Two half shells cover the root of a robot thumb; this is the half on the far side, x negative. Datum: base pivot in the thumb's middle plane, z toward the tip, y to the back.

- Metal frame inside, 17.6 mm wide over its cheeks.
- M2.5 screw with a head 5.5 mm across and 1.1 mm high enters the frame's side at y 0, z 0; an M2 screw with a 3.5 mm head at y -9.2, z 40.4.
- A drive 14 mm across lies inside, its axis at y 6.3 by the base and 7.3 at z 50.
- The thumb's middle segment turns on the frame at y -5.7, z 46.7. A link 3 mm thick runs in the middle plane from the upper screw's axis toward the tip, and leads come in at the front by the base, near y -12, z 3.
- The other half meets this one at x = 0. Near its rear edge it has a hole for a thread-forming screw, 1.2 × 3 mm, at x 1.8, z 42.5, with its head seat at y 14.8. Below that it is free from y 10.8 to 14.2, as far as x 4.2.
- The halves must not gape when gripped. 200 a year.

Printing in PA12 powder gives this hollow, freely curved half its bosses and tab without a mould. It is lacquered afterwards.

The wall is 1.2 mm, which leaves room for the drive inside. In front of the upper screw the frame's corner comes close to the skin: a front fullness of 4.4 to 4.6 would leave about 0.4 mm there, and powder needs about 0.8 mm. So THUMB_ROOT has a fullness of 6 at z 38 and 46, which squares the skin's corner and leaves 0.9 mm. Lower down, at z 17, the frame's front edge leaves 0.9 mm too. The other half passes the same corner of the frame, and its designer is asked for the same two values. The skin's corner stands up to 0.6 mm further out for it, so the thumb's clearance to the palm is to be checked anew before printing. The hollow widens with the skin, and the collar that hides the frame beside the middle joint is left with a foot only 0.2 to 0.7 mm thick; that too is to be thickened to 0.8 mm before printing. The shell hangs on the frame's own two screws. At the base pivot a boss bears on the cheek with 1.3 mm of plastic under the head, and the 1.1 mm head then ends about flush with the skin. At the upper screw 0.9 mm lies under the head.

Those two screws leave the rear seam free, so a tab reaches 4 mm past the middle plane, under the other half. It is 2.4 mm thick with a 0.95 mm hole, in which the small screw forms its thread and draws both halves together. The hole is drilled to size after printing, as powder leaves so small a bore tight or clogged. The edges stand 0.1 mm apart, so they never hold each other off the frame.

The model, in CadQuery:

```python
"""Thumb root back."""

import math
import cadquery as cq

ROOM = 0.2  # beside a printed face
FLOAT = 0.1  # between the two halves
CLEAR = {1.6: 1.8, 2: 2.2, 2.5: 2.7, 3: 3.4, 5: 5.5}
TAIL_R = 2.8
THUMB_MIDDLE = (-5.7, 46.7)
THUMB_POST = (-9.2, 40.4)
THUMB_TAIL = (6.3, -0.2)
END_LINK_T = 3
THUMB_OUT_W = 17.6
BASE_SEAT = 10.1
POST_SEAT = 9.7
THUMB_WALL = 1.2
THUMB_ROOT = [(-7, 10.9, -12.5, 14.2, 3.4, 3, 0), (1, 11.3, -13.2, 15, 3.4, 3, 0), (13, 11.6, -13.8, 15.4, 3.4, 3, 0), (28, 11.6, -14, 15.6, 3.6, 3, 0),
              (38, 11.5, -13.4, 15.5, 6, 3, 0), (46, 11.3, -12.5, 15.1, 6, 3, 0), (51, 11, -12, 13.9, 4.6, 3, 0), (56, 10.4, -11.5, 11.8, 4.6, 3, 0)]  # the fullness of 6 keeps 0.9 of wall before the frame's corner
SEAM_SCREW, SEAM_SEAT = (1.8, 42.5), 14.8  # on the back of the root: x and z; y under its head
SEAM_TAB = (11.8, 14.2)  # from and to in y


def turned(point, angle, about=(0, 0)):
    c, s = math.cos(math.radians(angle)), math.sin(math.radians(angle))
    u, v = point[0] - about[0], point[1] - about[1]
    return (about[0] + u * c - v * s, about[1] + u * s + v * c)


def outline(*stations):
    """A belt that runs anticlockwise round circles (y, z, r): r < 0 is a hollow."""
    ways = [math.atan2(b[1] - a[1], b[0] - a[0]) + math.asin((a[2] - b[2]) / math.dist(a[:2], b[:2])) for a, b in zip(stations, stations[1:] + stations[:1])]
    rim = lambda ring, way: (ring[0] + ring[2] * math.sin(way), ring[1] - ring[2] * math.cos(way))
    belt = cq.Workplane("YZ").moveTo(*rim(stations[0], ways[-1]))
    for k, ring in enumerate(stations):
        sense = math.copysign(1, ring[2])
        turn = sense * ((sense * (ways[k] - ways[k - 1])) % math.tau)
        if k:
            belt = belt.lineTo(*rim(ring, ways[k - 1]))
        belt = belt.threePointArc(rim(ring, ways[k] - turn / 2), rim(ring, ways[k]))
    return belt.close()


def section(z, half, front, back, n_front, n_back, mid):
    """A skin's outline at z. Fullness 2 is an ellipse, 6 nearly square."""
    edges, count = [], 16
    for depth, power in ((front - mid, n_front), (back - mid, n_back)):
        turns = [k * math.pi / 400 for k in range(401)]
        fine = [cq.Vector(half * math.copysign(abs(math.cos(t)) ** (2 / power), math.cos(t)), mid + depth * (math.sin(t) ** (2 / power) if 0 < k < 400 else 0), z) for k, t in enumerate(turns)]
        run = [0]
        for a, b in zip(fine, fine[1:]):
            run.append(run[-1] + (b - a).Length)
        points = [fine[0]]
        for k in range(1, count):
            s = run[-1] * k / count
            i = sum(r <= s for r in run) - 1
            points.append(fine[i] + (fine[i + 1] - fine[i]) * ((s - run[i]) / (run[i + 1] - run[i])))
        points.append(fine[-1])
        ways = [cq.Vector(0, math.copysign(run[-1] / count, way * depth), 0) for way in (1, -1)]
        edges.append(cq.Edge.makeSpline(points, tangents=ways, parameters=list(range(count + 1)), scale=False))
    return cq.Wire.assembleEdges(edges)


def even(rows, count):
    """Rows at even steps, on curves that pass through the given ones and never overshoot them."""
    steps = [math.hypot(b[0] - a[0], max(abs(v - u) for u, v in zip(a[1:4], b[1:4]))) for a, b in zip(rows, rows[1:])]
    rates = [[(v - u) / h for u, v in zip(a, b)] for a, b, h in zip(rows, rows[1:], steps)]
    slopes = [rates[0], *([2 * p * q / (p + q) if p * q > 0 else 0 for p, q in zip(a, b)] for a, b in zip(rates, rates[1:])), rates[-1]]
    out = []
    for i in range(count):
        s, k = i * sum(steps) / (count - 1), 0
        while k < len(steps) - 1 and s > steps[k]:
            s, k = s - steps[k], k + 1
        t, h = s / steps[k], steps[k]
        out.append([(1 + 2 * t) * (1 - t) ** 2 * a + t * (1 - t) ** 2 * h * p + t * t * (3 - 2 * t) * b + t * t * (t - 1) * h * q for a, b, p, q in zip(rows[k], rows[k + 1], slopes[k], slopes[k + 1])])
    return out


def skin(rows, inset=0.0, count=12):
    """A smooth solid along z through the rows, or one that lies by inset inside it."""
    wires = [section(z, half - inset, front + inset, back - inset, *rest) for z, half, front, back, *rest in even(rows, count)]
    return cq.Workplane(obj=cq.Solid.makeLoft(wires))


def bore(at, d, length=40):
    return cq.Workplane("YZ").moveTo(*at).circle(d / 2).extrude(length / 2, both=True)


def spot_face(at, d, half):
    """A cylinder from x = -half outward."""
    return cq.Workplane("YZ", origin=(-half, 0, 0)).moveTo(*at).circle(d / 2).extrude(-10)


def thumb_frame_side():
    return outline((*THUMB_TAIL, TAIL_R), (8, 8, -3), (1, 30, 3), (1.7, 41, -3), (*THUMB_MIDDLE, 3.3), (*THUMB_POST, 2.3), (-12.5, 36, -2), (-8.5, 17, 2), (-4.9, 7, -3.3), (0, 0, 3.1))


def seam_tab(y0, y1):
    """The tab by which the far half of the root reaches under the near one."""
    return (
        cq.Workplane(origin=(0, y0, SEAM_SCREW[1]))
        .box(8, y1 - y0, 4.4, centered=(True, False, True))
        .edges("|Y")
        .fillet(1.5)
    )


side = (
    cq.Workplane("YZ")
    .moveTo(17, 3)
    .lineTo(17, 52.5)
    .lineTo(12.5, 54.4)
    .lineTo(10.2, 52.5)
    .spline([(11.3, 49.5), (11.2, 44.8), (10.2, 40.2)], includeCurrent=True)
    .spline([(4.6, 39.3), (-1.2, 39.9), (-6, 42.4), (-9, 43.1), (-16, 43.9)], includeCurrent=True)
    .lineTo(-16, 7.5)
    .spline([(-13, 5.8), (-10.5, 5.2), (-8, 5.6)], includeCurrent=True)
    .lineTo(-6.8, 6.6)
    .spline([(-5.6, 3.7), (-3.7, 0), (-0.8, -3.9), (3.3, -5.5), (7.4, -5.6), (12.4, -2.1), (15.1, 1), (17, 3)], includeCurrent=True)
    .close()
    .extrude(15, both=True)
)

qy, qz = THUMB_MIDDLE
collar = (
    cq.Workplane("YZ", origin=(-8.6, 0, 0))
    .polyline([turned((qy - r, qz), a, THUMB_MIDDLE) for r, a in ((3.8, 30), (3.8, -14), (5.6, -14), (5.7, -5), (5.7, 12), (5.9, 24), (7.2, 34))])
    .close()
    .extrude(8.6 - 6.1)
)

hollow = (
    skin([(z + 1.5 * ((z > 50) - (z < 0)), *rest) for z, *rest in THUMB_ROOT], THUMB_WALL, 16)
    .cut(spot_face((0, 0), 6.8, THUMB_OUT_W / 2))
    .cut(spot_face(THUMB_POST, 4.2, THUMB_OUT_W / 2))
)

root = (
    skin(THUMB_ROOT, count=16)
    .cut(hollow)
    .intersect(side)
    .union(collar)  # hides the frame beside the middle joint
    .union(seam_tab(SEAM_TAB[0], SEAM_SEAT - 0.3))
    # frame, leads and end link
    .cut(thumb_frame_side().offset2D(ROOM).extrude(THUMB_OUT_W / 2, both=True))
    .cut(bore((-10, 2), 12, 9))
    .cut(bore((-11, 43.8), 6.4, END_LINK_T + 1))
    .cut(spot_face((0, 0), 5.9, BASE_SEAT))
    .cut(spot_face(THUMB_POST, 3.9, POST_SEAT))
    .cut(bore((0, 0), CLEAR[2.5]))
    .cut(bore(THUMB_POST, CLEAR[2]))
)

far_half = cq.Workplane(origin=(-(10 + FLOAT / 2), 0, 30)).box(20, 60, 120)
screw_hole = (
    cq.Workplane("XZ", origin=(SEAM_SCREW[0], SEAM_TAB[1], SEAM_SCREW[1]))
    .circle(0.95 / 2)
    .extrude(SEAM_TAB[1] - SEAM_TAB[0])
)

result = root.intersect(far_half).union(seam_tab(*SEAM_TAB)).cut(screw_hole)
```
